Both drive wheels of a delivery robot ride on swing arms, and one shaft across the chassis carries the two arms. All positions are from the robot's centre line.

- Two steel walls, each from 82 to 85 mm out, with reamed 12 mm holes.
- Two arms, each with a pair of plain plastic bushes of 12 mm bore. A bush set is 47 mm wide over its flanges and centred 109 mm out.
- Each arm swings 9 degrees either way and may have 2 mm of end play.
- The tyre runs 170 mm out. At worst the floor pushes it up with 267 N and back or forth with 182 N. A spring presses down on the arm with 141 N at 109 mm, and the wheel weighs 35 N.
- Arms and shaft must come apart for service, with the shaft drawn out sideways.
- Nothing may reach beyond 180 mm.
- No lubrication; 3,000 a year.

The tyre hangs well outside the wall, so the shaft is a cantilever there. At the wall's outer face the upward loads give 16 N m and the drive force 15.5 N m (182 N × 85 mm), together about 22 N m. At 12 mm diameter that is some 135 MPa (22,500 ÷ 167 mm³). I choose 42CrMo4, tempered as sold, so that a knock against a lift sill has a wide margin before the shaft bends.

It is ground over its whole length to 11.94 mm. That gives the plastic bushes a smooth running face and 0.06 mm of play, and lets the shaft slide through both walls.

A groove of 11.5 × 1.1 mm near each end takes a standard 12 mm circlip. The grooves start 132.9 mm from the middle, 0.4 mm outside the bushes, so each arm has about 1 mm of end play, or 2 mm when the floating shaft lends it the other arm's share. The total length of 274 mm leaves 3 mm of metal outside each groove. With the walls lifted off the floor plate, whose upright tabs stand in the way, and one clip off, the shaft draws out.

The model, in CadQuery:

```python
"""Pivot shaft. It lies across the robot, but runs along z here, with z = 0 on the robot's centre line."""

import cadquery as cq

SIDES = (1, -1)  # the robot's own sides, as signs of z here
ARM_X = 109
PIVOT_D = 12
PIVOT_PLAY = 0.06
TUBE_L = 45
CLIP_X, CLIP_GROOVE, SHAFT_L = ARM_X + TUBE_L / 2 + 1.4, (11.5, 1.1), 274  # DIN 471 groove


def both(*values):
    return [side * v for side in SIDES for v in values]


shaft = cq.Workplane("XY").cylinder(SHAFT_L, (PIVOT_D - PIVOT_PLAY) / 2).edges("%CIRCLE").chamfer(0.8)
for z in both(CLIP_X + CLIP_GROOVE[1] / 2):
    groove = (
        cq.Workplane("XY", origin=(0, 0, z))
        .circle(PIVOT_D)
        .circle(CLIP_GROOVE[0] / 2)
        .extrude(CLIP_GROOVE[1] / 2, both=True)
    )
    shaft = shaft.cut(groove)

result = shaft
```
